Joins two folding blades to a drone's motor. Heights are from the motor's flat top, mm.

1. The motor has four M4 threads on a 26 circle, at 45° to the blades' line, and a centring nose 7.94 across and 4 high.
2. The blades pivot on vertical M6 screws, 31 to each side of the axis. Each screw clamps a steel sleeve, 10 across and 12 long, between this part and a flat plate that closes the top.
3. A blade's root is 30 across and swings ±90°. Under it lies a spring washer, 20 across, that needs a flat seat.
4. At 4,300 rpm each blade pulls outward with about 5.5 kN, half of it on this part. Lift is 210 N, torque 7 N m.
5. Rain and spray. 1,600 a year.

The blades' pull rules the design. I mill the hub from 7075-T6 bar: a centre block 20 mm high with an 8 mm thick flange on each side.

The block's top is level with the tops of the 12 mm sleeves, so the closing plate lies flat on all three. The block ends 15 mm from the axis. The roots come in to 31 − 15 = 16 mm, so they swing with 1 mm to spare.

At the pivot the flange is 23 mm wide. Less the M6 thread that is 136 mm², and 2.75 kN gives about 20 MPa. The 8 mm thickness is there for the thread. The flange ends 11 mm beyond the pivot, which also seats the whole spring washer.

An 8 mm reamed bore centres the hub on the motor's nose. Four 4.5 mm holes run through the block, so long M4 screws hold plate and hub to the motor together. Anodising keeps off corrosion.

The model, in FreeCAD:

```python
"""Propeller hub."""

import math
import FreeCAD as App
import Part
from FreeCAD import Vector

SHAFT_PILOT = 8
HUB_PCD = 26
HUB_T = 8
HUB_END_R = 11
HUB_HALF = 16
HUB_BLOCK = 15
PIVOT_L = 12
HUB_H = HUB_T + PIVOT_L
BLADE_PIVOT = 31
CLEAR = {3: 3.4, 4: 4.5, 5: 5.5, 6: 6.6}


def sin(a):
    return math.sin(math.radians(a))


def cos(a):
    return math.cos(math.radians(a))


def on_circle(diameter, count, start=45):
    return [(diameter / 2 * cos(start + 360 * k / count), diameter / 2 * sin(start + 360 * k / count)) for k in range(count)]


def both_flanks(half):
    return half + [(x, -y) for x, y in half[::-1]]


def round_corners(shape, x, radius):
    """Rounds the upright edges at x and -x."""
    edges = [e for e in shape.Edges if e.BoundBox.ZLength > HUB_H / 2 and abs(abs(e.CenterOfMass.x) - x) < 1e-4]
    return shape.makeFillet(radius, edges)


HUB_SCREWS = on_circle(HUB_PCD, 4)
HUB_PLAN = both_flanks([(-BLADE_PIVOT - HUB_END_R, HUB_END_R - 2), (-HUB_BLOCK + 4, HUB_HALF), (HUB_BLOCK - 4, HUB_HALF), (BLADE_PIVOT + HUB_END_R, HUB_END_R - 2)])
PIVOTS = [(s * BLADE_PIVOT, 0) for s in (1, -1)]
HUB_BORES = [(0, 0, SHAFT_PILOT), *((x, y, CLEAR[4]) for x, y in HUB_SCREWS), *((x, y, 6) for x, y in PIVOTS)]

corners = [Vector(x, y, 0) for x, y in HUB_PLAN]
hub = Part.Face(Part.makePolygon(corners + corners[:1])).extrude(Vector(0, 0, HUB_H))
hub = round_corners(hub, BLADE_PIVOT + HUB_END_R, 9)
hub = round_corners(hub, HUB_BLOCK - 4, 10)

cutters = [Part.makeBox(40, 40, HUB_H, Vector(s * (HUB_BLOCK + 20) - 20, -20, HUB_T)) for s in (1, -1)]
hub = hub.cut(cutters)

bores = [Part.makeCylinder(d / 2, HUB_H + 2, Vector(x, y, -1)) for x, y, d in HUB_BORES]
hub = hub.cut(bores)

result = hub.removeSplitter()
Part.show(result)
```
